This bracket hangs an upright thruster on the inside of an underwater vehicle's 12 mm plastic side plate, in a gap of just 7 mm between the thruster's mounting pad and the plate. Measured from the midpoint between two plate holes 144 mm apart, the pad takes four 4.2 mm tapping screws at ±12 mm, 13 and 33 mm below; the plate is solid behind this area from 4 to 36 mm below, and its own two 4.2 mm tapping screws are 22 mm long and come from outside. The thruster pushes 52 N up or down along a line 67 mm inboard of the plate, all in sea water, and 24 brackets are needed a year.

The thrust tips the bracket with 52 × 0.067 = 3.5 Nm. A flat plate that fills the 7 mm gap can lean on the side plate behind it. Under downward thrust it leans up to 36 mm below the two outer screws, which then share a pull of 3.5 / 0.036 = 97 N. Under upward thrust it leans only on its ends' top edges, at most 8 mm above the screws, and they share at least 3.5 / 0.008 = 440 N. That is 220 N each, or about 2 MPa of shear round 10 mm of thread, a small part of what PA12 bears.

The pad's screws go in first, from the plate's side. Their heads sink in 9 mm counterbores 3.6 mm deep, which leaves 3.4 mm of web under each head and a flush back.

At the ends, 7 mm would be too little thread: a 22 mm screw reaches 10 mm past the side plate. Two round bosses therefore run 12 mm deep, 5 mm proud of the inner face, well clear of the pad.

The outline sweeps from the broad middle up to the bosses. PA12 powder printing makes plate, bosses and counterbores in one piece without tools, and sea water doesn't corrode it.

CAD program (CadQuery, mm):

```python
"""Thruster bracket. Holds an upright thruster on the side plate; x points to the plate, y runs along it, z is up.
The midpoint between the plate's two holes lies at (183, 0, 218), on the plate's inner face."""

import cadquery as cq

HALF_WIDTH = 195
PLATE = 12
INNER = HALF_WIDTH - PLATE
PAD_H, PAD_Z = 60, 45
PAD_SCREWS = [(x, PAD_Z + z) for x in (-12, 12) for z in (-10, 10)]
UPRIGHT_X, UPRIGHT_H = 116, 240              # the thruster's upright axis in x, and its duct's middle in z
BRACKET_SCREW_Y, BRACKET_SCREW_H, BRACKET_WEB = 72, 218, 3.4
CLEAR = {2: 2.4, 2.5: 2.9, 3: 3.4, 4: 4.5, 5: 5.5, 6: 6.6}


def both_ends(half):
    return half + [(-u, *rest) for u, *rest in reversed(half)]


pad, reach, low, high = UPRIGHT_X + PAD_H, BRACKET_SCREW_Y + 8, UPRIGHT_H - PAD_Z - 17, UPRIGHT_H - PAD_Z + 18
bracket_screws = [(way * BRACKET_SCREW_Y, BRACKET_SCREW_H) for way in (-1, 1)]

# corners (y, z, rounding radius)
corners = both_ends([
    (24, low, 8),
    (reach, BRACKET_SCREW_H - 14, 8),
    (reach, BRACKET_SCREW_H + 8, 7),
    (reach - 18, BRACKET_SCREW_H + 8, 5),
    (reach - 22, high, 4),
])
body = (
    cq.Workplane("YZ", origin=(pad, 0, 0))
    .polyline([(y, z) for y, z, _ in corners])
    .close()
    .extrude(INNER - pad)
)
for y, z, radius in corners:
    corner = cq.selectors.NearestToPointSelector(((pad + INNER) / 2, y, z))
    body = body.edges("|X").edges(corner).fillet(radius)

bosses = cq.Workplane("YZ", origin=(INNER, 0, 0)).pushPoints(bracket_screws).circle(14 / 2).extrude(-12)

result = (
    body.union(bosses)
    .faces(">X")
    .workplane(origin=(INNER, 0, 0))
    .pushPoints([(y, UPRIGHT_H - z) for y, z in PAD_SCREWS])
    .cboreHole(CLEAR[4], 9, INNER - pad - BRACKET_WEB)
    .faces(">X")
    .workplane(origin=(INNER, 0, 0))
    .pushPoints(bracket_screws)
    .hole(3.3)
)
```
